A ball caster for a robot car needs a cover that closes its housing and takes the thrust of its bearing balls. Datum: deck underside, on the caster's axis; depths run down.

- The deck backs the whole top face.
- Housing: top face 1.0 mm deep, outside 15.8 mm, bore 12.35 mm. It has 5.2 mm screw bosses 8.2 mm each side of the axis, for 2 mm screws. Four slots, 1.8 mm wide at 45 degrees to the bosses, are open at the top. Each begins at the bore as a round pocket, 3.2 mm across and centred on its small ball, also open at the top.
- Main ball: 12 mm, centre 8.0 mm deep. The cover must not rub on it.
- Four 3 mm balls in line with the slots, centres 5.02 mm from the axis and 2.43 mm deep, turn against the cover.
- Load on the main ball: up to 2 N.
- The caster must stay shut while it is handled off the deck.
- 6,000 a year.

Each small ball presses at 48 degrees with 2 / (4 x sin 48°) = 0.67 N. That is light, but the ball has to turn, so the cover is PA6, which slides well on steel.

Every small ball gets a socket 3.2 mm across, centred 0.1 mm nearer the main ball, so that the small ball meets it in line with its load. Only 0.9 mm of plastic is left above a socket, and the deck backs it. A hollow clears the main ball by 0.5 mm.

The 1 mm flange follows the housing's outline and closes the slots. Below it a skirt enters the bore with 0.05 mm of play, with gaps for the small balls. Four keys, 1.7 mm wide, enter the slots and set the angle.

Four crush ribs on the skirt stand 0.15 mm beyond the bore and keep the caster shut, with an estimated 15 N still to be tested. It is injection moulded, parted at the deck face, without slides.

CAD program (build123d, mm):

```python
"""Caster plug. Pressed into the cup, it shuts the five balls in; backed by the deck, it takes their thrust."""

from math import cos, radians, sin, sqrt, tan
from build123d import *

deck_t = 2
m2_hole = 2.4
motor_h = 10
tyre_d = 43
caster_pitch = 16.4
cup_d, cup_h, cup_edge_r = 15.8, 11.8, 1.8
cup_boss_d, cup_boss_h = 5.2, 8
cup_blend_r, blend_bite = 1.5, 0.1
lid_t = 1  # the plug's flange lies between the cup and the deck, and closes the windows at the top
window_angle = 45
window_throat = 1.8
ball_d, small_ball_d, small_ball_count = 12, 3, 4
ball_lift = 0.5
ball_play, ball_drop = 0.1, 0.2  # the seat is wider than the ball, and lies below it
contact_angle = 48  # of the small balls above the big one's equator; they stand high in their windows, where they can't wedge
plug_t, plug_play, plug_relief = 1.8, 0.05, 0.5
plug_key_r = 7  # four keys enter the windows and clock the plug
skirt_t, skirt_l, skirt_gap = 1, 2.2, 3.4
plug_bite = 0.15  # four ribs on the skirt spring the cup's wall, and hold the plug with about 15 N
draft = 0.6
lead_in = 0.3
crush_rib_d = 0.5
axle_z = tyre_d / 2
low_top = axle_z - motor_h / 2
low_under = low_top - deck_t
ball_z = ball_d / 2 + ball_lift - low_under
cup_boss_x = caster_pitch / 2
seat_r, seat_z = ball_d / 2 + ball_play, ball_z - ball_drop
socket_r = small_ball_d / 2 + ball_play
small_ball_r = (ball_d + small_ball_d) / 2 * cos(radians(contact_angle))
small_ball_z = ball_z + (ball_d + small_ball_d) / 2 * sin(radians(contact_angle))
slope = tan(radians(draft))
cup_bore_r = seat_r - (seat_z + lid_t) * slope
HANG = (Align.CENTER, Align.CENTER, Align.MAX)


def mirrored(x, y):
    """A place and its mirror images about both centre lines."""
    return sorted({(i * x, j * y) for i in (-1, 1) for j in (-1, 1)})


def crush_rib(length):
    """A fine rib along z with a ramp at each end. It lies mostly inside its wall, and flattens to suit the mating piece."""
    with BuildPart() as rib:
        with BuildSketch(Plane.XZ):
            Polygon((0, -length / 2 - crush_rib_d), (crush_rib_d / 2, -length / 2), (crush_rib_d / 2, length / 2), (0, length / 2 + crush_rib_d), align=None)
        revolve(axis=Axis.Z)
    return rib.part


def cup_body():
    """The outside of the caster with its two screw bosses, cup and lid in one."""
    # a blend runs out just inside both the wall and the boss
    to_cup, to_boss = cup_d / 2 + cup_blend_r - blend_bite, cup_boss_d / 2 + cup_blend_r - blend_bite
    blend_x = (to_cup ** 2 - to_boss ** 2 + cup_boss_x ** 2) / (2 * cup_boss_x)
    blend_y = sqrt(to_cup ** 2 - blend_x ** 2)
    with BuildPart() as boss:
        with BuildSketch():
            Polygon((cup_boss_x, 0), (blend_x, blend_y), (0, 0), (blend_x, -blend_y), align=None)
        extrude(amount=cup_boss_h, dir=(0, 0, -1))
        with Locations((blend_x, blend_y), (blend_x, -blend_y)):
            Cone(cup_blend_r + cup_boss_h * slope, cup_blend_r, cup_boss_h, align=HANG, mode=Mode.SUBTRACT)
        with Locations((cup_boss_x, 0)):
            Cone(cup_boss_d / 2 - cup_boss_h * slope, cup_boss_d / 2, cup_boss_h, align=HANG)
    with BuildPart() as body:
        Cone(cup_d / 2 - cup_h * slope, cup_d / 2, cup_h, align=HANG)
        fillet(body.edges().filter_by(GeomType.CIRCLE).sort_by(Axis.Z)[0], cup_edge_r)
        with PolarLocations(0, 2):
            add(boss.part)
    return body.part


spigot, end = cup_bore_r - plug_play, -plug_t - skirt_l
thrust = Vector(cos(radians(contact_angle)), 0, sin(radians(contact_angle)))
with BuildPart() as plug:
    add(cup_body())
    split(bisect_by=Plane.XY.offset(-lid_t), keep=Keep.TOP)
    with Locations(*mirrored(cup_boss_x, 0)):
        Cylinder(m2_hole / 2, lid_t, align=HANG, mode=Mode.SUBTRACT)
    # spigot and skirt, with gaps for the small balls and keys for the windows
    with BuildSketch(Plane.XZ):
        Polygon((0, -lid_t), (0, -plug_t), (spigot - skirt_t, -plug_t), (spigot - skirt_t + skirt_l * slope, end),
                (spigot - lead_in, end), (spigot + (end + lid_t) * slope, end + lead_in), (spigot, -lid_t), align=None)
    revolve(axis=Axis.Z)
    with BuildSketch(Plane.XY.offset(-plug_t)):
        with PolarLocations(spigot, small_ball_count, window_angle):
            Rectangle(skirt_gap, skirt_gap)
    extrude(amount=-skirt_l, mode=Mode.SUBTRACT)
    with BuildSketch(Plane.XY.offset(-lid_t)):
        with PolarLocations(plug_key_r / 2, small_ball_count, window_angle):
            Rectangle(plug_key_r, window_throat - 2 * plug_play)
    extrude(amount=lid_t - plug_t)
    with Locations((0, 0, -lid_t - skirt_l / 2)):
        with PolarLocations(cup_bore_r + plug_bite - crush_rib_d / 2, small_ball_count):
            add(crush_rib(skirt_l))
    # each small ball turns in a socket, which it meets in line with its load; the big ball runs clear
    with PolarLocations(0, small_ball_count, window_angle):
        with Locations(Vector(small_ball_r, 0, small_ball_z) - thrust * ball_play):
            Sphere(socket_r, rotation=(90, 0, 0), mode=Mode.SUBTRACT)
    with Locations((0, 0, ball_z)):
        Sphere(ball_d / 2 + plug_relief, rotation=(0, 90, 0), mode=Mode.SUBTRACT)

result = plug.part
```
